The last axis of a robot has a small motor driving straight into a strain wave reducer. Something must join the two in line, seat them in the wrist body and shut in the reducer's grease.

Zero is the back of the reducer's flange; distances run toward the motor:

- Reducer: 79 mm flange with six 4.5 mm holes on 71 mm, and a 48 mm pilot 3 mm long. Its hub for the motor shaft begins at 9 mm. The hub's set screw lies at 6 mm, and must be reached once motor and reducer are joined.
- Motor: 30 mm pilot 2.5 mm long, four M4 screws on a 46 mm circle, and an 8 mm shaft 25 mm long. Motor and reducer each have an O-ring in their face. The motor's shaft and the reducer's output have their own seals.
- Wrist body: a 79 H7 bore whose floor is at 10 mm, with six M4 threads on 71 mm. Behind it the way narrows to 60 mm.
- 34 Nm of torque passes from reducer to wrist.
- 400 a year.

Motor and reducer share one shaft line, so their two pilots must run true to each other. I turn the part from 6061-T6 bar and cut both pilots in one chucking.

The large step, 78.9 mm across and 10 mm thick, fills the wrist's bore and takes the six long screws in plain holes. Behind it a 58 mm neck passes the 60 mm way and carries the motor's face at 17 mm. There the 25 mm shaft enters the hub by 17 mm.

The four M4 threads for the motor are blind. Their drill points end 1.9 mm short of the reducer's recess, so grease can't follow the screws.

A radial 3.3 mm hole at 6 mm lines up with the hub's set screw and lets a key in. Its outer end is threaded M4 for a plug, which goes in with thread locker, as the bare thread would leak. With that plug, the O-ring on each face and the seals of motor and reducer, the grease room is closed.

The model, in FreeCAD:

```python
"""Motor flange. The back of the reducer's flange, the brief's zero, is at z = 56; the motor's face is at z = 39."""

import math
import FreeCAD as App
import Part
from FreeCAD import Vector

WRIST = 100
WIDE_PLAY = 0.1  # comes off the large step, which goes into the wrist's milled bore
PITCH = {2: 0.4, 3: 0.5, 4: 0.7, 5: 0.8, 6: 1, 8: 1.25, 10: 1.5, 14: 2, 16: 2}
TAP_DRILL = {2: 1.6, 3: 2.5, 4: 3.3, 5: 4.2, 6: 5, 8: 6.8, 10: 8.5, 14: 12, 16: 14}
CLEAR = {3: 3.4, 4: 4.5, 5: 5.5, 6: 6.6, 8: 9, 10: 11, 14: 15.5, 16: 18}
POINT = math.tan(math.radians(31)) / 2  # a drill's point, per mm of diameter


def polar(r, angle):
    return r * math.cos(math.radians(angle)), r * math.sin(math.radians(angle))


def ring(circle, count, first=0):
    """Spots on a pitch circle."""
    return [polar(circle / 2, first + 360 * k / count) for k in range(count)]


def level(z):
    return App.Placement(Vector(0, 0, z), App.Rotation())


def under(z):
    return App.Placement(Vector(0, 0, z), App.Rotation(Vector(1, 0, 0), 180))


def near(depth, x=0, z=0):
    """A face that looks toward -y; its axes are x and z."""
    return App.Placement(Vector(x, -depth, z), App.Rotation(Vector(1, 0, 0), 90))


def spun(*points):
    """Revolves a profile of (radius, height) about the z axis."""
    corners = [Vector(r, 0, z) for r, z in points]
    profile = Part.Face(Part.makePolygon(corners + corners[:1]))
    return profile.revolve(Vector(0, 0, 0), Vector(0, 0, 1), 360)


CENTRE = [(0, 0)]


def drill(d, depth):
    return Part.makeCylinder(d / 2, depth + 0.5, Vector(0, 0, -depth))


def blind_tap(d, depth):
    core = TAP_DRILL[d]
    pilot_depth = depth + 3 * PITCH[d]
    return spun((0, 0.5), (d / 2, 0.5), (d / 2, -depth), (core / 2, -depth),
                (core / 2, -pilot_depth), (0, -pilot_depth - POINT * core))


def cut(part, tool, face, spots):
    """Cuts a set of holes into the part."""
    for x, y in spots:
        place = face * App.Placement(Vector(x, y, 0), App.Rotation())
        part = part.cut(tool.transformed(place.toMatrix()))
    return part


FLANGE_MOTOR = {"pilot": 30, "circle": 46, "screw": 4}  # 100 W, 0.32 / 0.95 Nm
WAVE_OD = 79
WAVE_FLANGE = 8
WAVE_CIRCLE = 71
WAVE_FACE = 21
WAVE_PILOT = 48
WAVE_PILOT_LENGTH = 3

WAVE_SPOTS = ring(WAVE_CIRCLE, 6)
WRIST_FRONT = 52
SEAT_6 = WRIST - 15 - WAVE_FACE
MOTOR_6_X, FLANGE_STEP = 39, WRIST_FRONT - 6

WAVE_BACK = SEAT_6 - WAVE_FLANGE
FLANGE_R = (WAVE_OD - WIDE_PLAY) / 2
PILOT_R = FLANGE_MOTOR["pilot"] / 2
PILOT_SEAT = WAVE_BACK - WAVE_PILOT_LENGTH - 0.5

outer = [
    (28.5, MOTOR_6_X),
    (29, MOTOR_6_X + 0.5),
    (29, FLANGE_STEP),
    (FLANGE_R - 0.5, FLANGE_STEP),
    (FLANGE_R, FLANGE_STEP + 0.5),
    (FLANGE_R, WAVE_BACK - 0.5),
    (FLANGE_R - 0.5, WAVE_BACK),
]
inner = [
    (PILOT_R + 0.5, MOTOR_6_X),
    (PILOT_R, MOTOR_6_X + 0.5),
    (PILOT_R, PILOT_SEAT),
    (WAVE_PILOT / 2, PILOT_SEAT),
    (WAVE_PILOT / 2, WAVE_BACK - 0.5),
    (WAVE_PILOT / 2 + 0.5, WAVE_BACK),
]
flange = spun(*outer, *reversed(inner))

# motor screws
flange = cut(flange, blind_tap(FLANGE_MOTOR["screw"], 8.5), under(MOTOR_6_X), ring(FLANGE_MOTOR["circle"], 4, 45))

# nose screws
flange = cut(flange, drill(CLEAR[4], WAVE_BACK - FLANGE_STEP + 0.2), level(WAVE_BACK), WAVE_SPOTS)

# way for the hub screw's key
KEY_FACE = near(FLANGE_R, 0, WAVE_BACK - WAVE_PILOT_LENGTH - 3)
flange = cut(flange, drill(TAP_DRILL[4], FLANGE_R - PILOT_R + 0.5), KEY_FACE, CENTRE)

# its plug
flange = cut(flange, drill(4, 8), KEY_FACE, CENTRE)  # with this and an O-ring on each face, the flange shuts the grease room of axis 6

result = flange.removeSplitter()
Part.show(result)
```
